A small air cylinder is pushed through a panel by its threaded nose and clamped from the other side. Design the piece that clamps it.
1. The nose is M14 x 1 and stands 10 mm out from the shoulder that meets the panel. Its last 0.7 mm is chamfered.
2. The panel is up to 5 mm thick, with a hole of up to 14.5 mm. The thread must be fully used at that thickness too.
3. The cylinder pulls or pushes with up to 550 N when it stops a load.
4. Customers tighten it with an ordinary open spanner. Everything must stay within a 25 mm circle round the nose.
5. It lives in coolant mist, next to a nickel-plated body.
6. 5,000 a year.

With a 5 mm panel, 10 - 0.7 - 5 = 4.3 mm of full thread is left, so the nut is 4 mm thick.

It is 19 mm across flats, which leaves 2.5 mm of metal outside the thread. The corners are turned down to 21.5 mm, well inside the 25 mm circle, and both faces are chamfered at 30 degrees, so either can go against the panel.

The face bears on the panel from the 14.5 mm hole out to 18.8 mm, about 112 mm². The cylinder's 550 N adds only 4.9 MPa there.

Hexagon bar in C360 brass already has the flats. The rest is turning, tapping and parting off, followed by nickel plating to match the body and resist the mist. A nut this thin will not stand heavy tightening.

The part in FreeCAD (millimetres):

```python
"""Mounting nut."""

import math
import FreeCAD as App
import Part
from FreeCAD import Vector

NOSE_D = 14
EDGE = 0.1
MOUNT_NUT_AF = 19
MOUNT_NUT_CORNERS = 21.5
MOUNT_NUT_T = 4
NUT_CHAMFER_ANGLE = 30

across_flats = MOUNT_NUT_AF
thick = MOUNT_NUT_T
thread_d = NOSE_D
sink = EDGE
blunt_to = MOUNT_NUT_CORNERS

# Hexagon with a corner on +x
corner_r = across_flats / 2 / math.cos(math.radians(30))
corners = [Vector(corner_r * math.cos(math.radians(60 * i)),
                  corner_r * math.sin(math.radians(60 * i)), 0) for i in range(6)]
hexagon = Part.Face(Part.makePolygon(corners + corners[:1])).extrude(Vector(0, 0, thick))

# Turned ring: chamfered bore, blunted corners and the chamfers on both faces
rim = across_flats / 2 - EDGE
bore_r = thread_d / 2
blunt_r = blunt_to / 2
corner_drop = (blunt_r - rim) * math.tan(math.radians(NUT_CHAMFER_ANGLE))
profile = [
    Vector(0, bore_r + sink, 0),
    Vector(0, rim, 0),
    Vector(0, blunt_r, corner_drop),
    Vector(0, blunt_r, thick - corner_drop),
    Vector(0, rim, thick),
    Vector(0, bore_r + sink, thick),
    Vector(0, bore_r, thick - sink),
    Vector(0, bore_r, sink),
]
ring = Part.Face(Part.makePolygon(profile + profile[:1])).revolve(Vector(0, 0, 0), Vector(0, 0, 1), 360)

nut = hexagon.common(ring).removeSplitter()

result = nut
Part.show(result)
```
